- This plate under a wafer box sets the box on a load port's three pins and fixes its position fully. 100,000 a year.
- Datum: plane at the pins' feet, origin on the wafer axis, y to the rear, z up.
- Pins: 12 across, 13 high, domed, at (±115, -80) and (0, 120). The full box weighs 7 kg.
- The port's clamp hook enters at the origin through an opening 12 wide and 32 long, front to back, in a face at z = 1. It needs room behind that face.
- Box underside: z = 25.4 at the origin, rising 0.6 degrees to the rear. Four hooks stand on it at x ±38 to ±41, y -65 and 45, each 16 long. Their lips reach in to x ±31, with upper faces at z = 17. The plate goes on 21 behind its place, slides forward and must lock by hand, without tools.
- An info pad's four pegs come from below at (±39, 94) and (±34, 120). Each grips a bridge 8 wide and 3 thick with two legs, 1.5 x 3.8.
- No metal; washed; 70 °C.

Three pins fix a body fully if each sits in a groove that points at the centre, so the plate is a Y with three radial V grooves. Their 90 degree flanks meet at z = 14.5, above the 13 mm pins, so a dome touches both flanks and never the root.

It is injection moulded PC. The grooves open along the pull, and their ridges are hollow from behind, since solid ones would sink and warp the flanks. A 2.5 mm skirt follows the box's sloping underside and bears on it.

The 3 mm plate has a window and a slot for each hook. In front of the first pair, two fingers 2 mm thick and about 21 mm long snap in with a 0.8 mm deflection. That strains them by 1.5 x 2 x 0.8 / 21² = 0.5%, so they can be released many times. Thumb tabs spread them.

The clamp opening lies in a hollow pocket between the grooves.

CAD program (build123d, mm):

```python
"""Coupling plate. Y-shaped base with three V grooves between hollow ridges, and a pocket for the port's clamp."""

from math import atan2, degrees, hypot, radians, tan
from build123d import *

WALL = 3.5
SHEET = 3
DRAFT = 0.6
FACE = 166
MID = 166.5
STEP = 32
ROOM_H = 139
LUG_X = 38
LUG_L = 16
LIP = 7
SHIFT = 21
BASE_LUGS = (-65, 45)
PINS, APEX = [(115, -80), (-115, -80), (0, 120)], 14.5  # SEMI E57 kinematic coupling
CREST = 1
RIDGE = (-39, 7)  # ends of a V groove, from its pin outward
PLATE_Z, PLATE_HALF, PLATE_FRONT, PLATE_BACK, PLATE_ARM = 17, 50, -98, 148, 50
CLAMP, CLAMP_SLOT = (19, -36, 31), (32, 12)  # pocket for the port's clamp: half width, front, back
PEG_AT = [(39, 94), (34, 120)]
PEG_GAP = 8
GROOVES = [Pos(x, y) * Rot(Z=degrees(atan2(y, x))) for x, y in PINS]
SIDES = (1, -1)
PEGS = [(s * x, y) for x, y in PEG_AT for s in SIDES]


def both(points):
    """A half outline and its mirror image across x = 0."""
    return points + [(-x, y) for x, y in reversed(points) if x]


def frustum(start, end):
    """A drafted block between two level rectangles, each (x0, x1, y0, y1, z)."""
    (x0, x1, y0, y1, z0), (u0, u1, v0, v1, z1) = sorted([(*sorted(r[:2]), *sorted(r[2:4]), r[4]) for r in (start, end)], key=lambda r: r[4])
    with BuildPart() as part:
        with Locations(Pos(x0, y1, z0) * Rot(X=90)):
            add(Solid.make_wedge(x1 - x0, z1 - z0, y1 - y0, u0 - x0, y1 - v1, u1 - x0, y1 - v0))
    return part.part


def block(x0, x1, y0, y1, z0, z1, draft=1):
    """A rib, boss or pocket that narrows from z0 to z1."""
    d = abs(z1 - z0) * tan(radians(draft))
    (x0, x1), (y0, y1) = sorted((x0, x1)), sorted((y0, y1))
    return frustum((x0, x1, y0, y1, z0), (x0 + d, x1 - d, y0 + d, y1 - d, z1))


def half_height(y):
    return ROOM_H - (y + FACE - STEP) * tan(radians(DRAFT))


def skin(side):
    """The outside of the shell's roof (1) or base (-1), facing out."""
    return Plane((0, 0, MID + side * (half_height(0) + WALL)), (1, 0, 0), (0, tan(radians(DRAFT)), side))


def keyholes(rows):
    """Windows for the hooks, each with a slot; in the first row a barbed finger snaps in front of the stem."""
    lip, out, stem, front = LUG_X - LIP - 0.5, LUG_X + SHEET + 0.1, LUG_L / 2, -LUG_L / 2 - SHIFT - 0.5
    finger = [(out, -stem - 4), (out - 0.9, -stem - 0.8), (out - 0.9, -stem - 0.2), (out + 2, -stem - 0.2), (out + 2, front),
              (out + 4, front), (out + 4, 1.5 - stem), (out, 1.5 - stem)]
    slot = [(out, stem), (LUG_X - 0.1, stem), (LUG_X - 0.1, -stem), (lip, -stem), (lip, front), (out, front)]
    with BuildSketch() as sketch:
        for y, points in zip(rows, (slot + finger, slot)):
            with Locations((0, y)):
                Polygon(*points, align=None)
        mirror(about=Plane.YZ)
    return sketch.sketch


def thumb_tabs(rows, z0, z1):
    """Two thumbs spread the fingers by these, and slide the piece off."""
    out, end = LUG_X + SHEET + 0.1, rows[0] - LUG_L / 2 - 0.2
    return [block(s * out, s * (out + 2), end - 7, end, z0, z1) for s in SIDES]


def plate_plan():
    with BuildSketch() as plan:
        Polygon(*both([(PLATE_HALF, PLATE_FRONT), (PLATE_HALF, PLATE_BACK)]), align=None)
        for x, y in PINS[:2]:
            with Locations(Rot(Z=degrees(atan2(y, x)))):
                Rectangle(hypot(x, y) + RIDGE[1] + 9, PLATE_ARM, align=(Align.MIN, Align.CENTER))
        fillet(plan.vertices(), 6)
    return plan.sketch


def plate_hollows():
    """The room behind the ridges of the V grooves and in the clamp pocket."""
    top, mouth, (r0, r1), (w, y0, y1) = PLATE_Z + SHEET + 0.5, APEX - CREST, RIDGE, CLAMP
    with BuildPart() as part:
        for s in SIDES:
            with Locations(*GROOVES):
                add(frustum((r0 - 2.8, r1 + 2.8, s * (APEX + 4 - top), s * (mouth + 5.8), top),
                            (r0 + 2, r1 - 2, s * (mouth + 1), s * (mouth + 2), CREST + SHEET)))
        add(block(2.8 - w, w - 2.8, y0 + 2.8, y1 - 2.8, top, CREST + SHEET, 5))
    return part.part


back, mouth, (r0, r1), (w, y0, y1) = PLATE_Z + SHEET, APEX - CREST, RIDGE, CLAMP
with BuildPart() as part:
    with BuildSketch(Plane.XY.offset(PLATE_Z)):
        add(plate_plan())
    extrude(amount=12, taper=-1)
    with BuildSketch(Plane.XY.offset(back)):
        add(plate_plan())
        offset(amount=-2.5)
    extrude(amount=12, taper=-1, mode=Mode.SUBTRACT)
    split(bisect_by=skin(-1), keep=Keep.TOP)  # the skirt bears on the shell
    for s in SIDES:
        with Locations(*GROOVES):
            add(frustum((r0 - 5, r1 + 5, s * (APEX - PLATE_Z - 1), s * (mouth + 8), PLATE_Z + 1), (r0, r1, s * mouth, s * (mouth + 4), CREST)))
    add(block(-w, w, y0, y1, PLATE_Z + 1, CREST, 5))
    add(plate_hollows(), mode=Mode.SUBTRACT)
    with BuildSketch():
        SlotOverall(*CLAMP_SLOT, rotation=90)
        add(keyholes(BASE_LUGS))
        with Locations(*PEGS):
            with GridLocations(PEG_GAP + 3, 0, 2, 1):
                Rectangle(3, 4)
    extrude(amount=back, dir=(0, 0, 1), mode=Mode.SUBTRACT)
    add(thumb_tabs(BASE_LUGS, PLATE_Z, PLATE_Z - 6))

result = part.part
```
